A spraying drone's tank should stop taking liquid at 20 L, although its shell holds more, and the neck of its filler has to see to that. It joins a flat pad, 115 mm across, on the HDPE tank, round a 96 mm hole in a 3 mm wall; the pad tilts 15° from level. At 20 L the liquid stands 68 mm below the pad, measured along the neck's axis on the opening's higher side.

A hand-tight cap screws on with a 108 by 3 mm thread. Its skirt reaches down to 7 mm above the pad, and its soft seal needs a flat rim 24 mm above the pad. Pressure trapped in the tank must be able to even out slowly. The joint to the tank has to stay tight with crop chemicals for years; 300 a year.

Polyethylene hardly takes glue, so the neck is HDPE like the tank and is spin-welded to it. At 300 a year I turn it from thick tube and pay for no mould.

The fill stop is a dip tube, 90 mm in bore with a 2 mm wall, reaching 68 mm below the pad. When liquid closes its end, the air outside it has no way out and the level rises in the neck, where the operator sees it. A 1 mm pinhole 9 mm below the pad lets the pressure even out afterwards. It passes under 1 L of air a minute, so the operator has time to stop pouring.

A spigot of 95.8 mm centres the neck in the hole, and a flange 114 mm across and 3 mm thick gives the weld its face. The thread starts 9 mm up, above a relief that lets the tool run out and the cap screw fully down. The bore opens to 96 mm above the flange, which leaves a 4 mm flat rim for the seal.

The model, in CadQuery:

```python
"""Filler neck."""

import cadquery as cq

TANK_WALL = 3
FILLER_HOLE = 96
NECK_D = 108
NECK_H = 24
NECK_FLANGE = (114, 3)
DIP_L, DIP_WALL, DIP_BLEED = 68, 2, (1, 9)

NECK_BORE = FILLER_HOLE - 6
DIP_D = NECK_BORE + 2 * DIP_WALL

r, (flange, flange_t) = NECK_D / 2, NECK_FLANGE
neck = (
    cq.Workplane("XZ")
    .polyline([
        (NECK_BORE / 2, -DIP_L),
        (DIP_D / 2, -DIP_L),
        (DIP_D / 2, -TANK_WALL - 1),
        (FILLER_HOLE / 2 - 0.1, -TANK_WALL),
        (FILLER_HOLE / 2 - 0.1, 0),
        (flange / 2, 0),
        (flange / 2, flange_t),
        (r - 2.6, flange_t),
        (r - 2.6, flange_t + 6),
        (r, flange_t + 6),
        (r, NECK_H - 2),
        (r - 2, NECK_H),
        (NECK_BORE / 2 + 3, NECK_H),
        (NECK_BORE / 2 + 3, 3),
        (NECK_BORE / 2, 0),
    ])
    .close()
    .revolve(360, (0, 0, 0), (0, 1, 0))
)
bleed = cq.Workplane("XZ", origin=(0, 0, -DIP_BLEED[1])).circle(DIP_BLEED[0] / 2).extrude(DIP_D)

result = neck.cut(bleed)
```
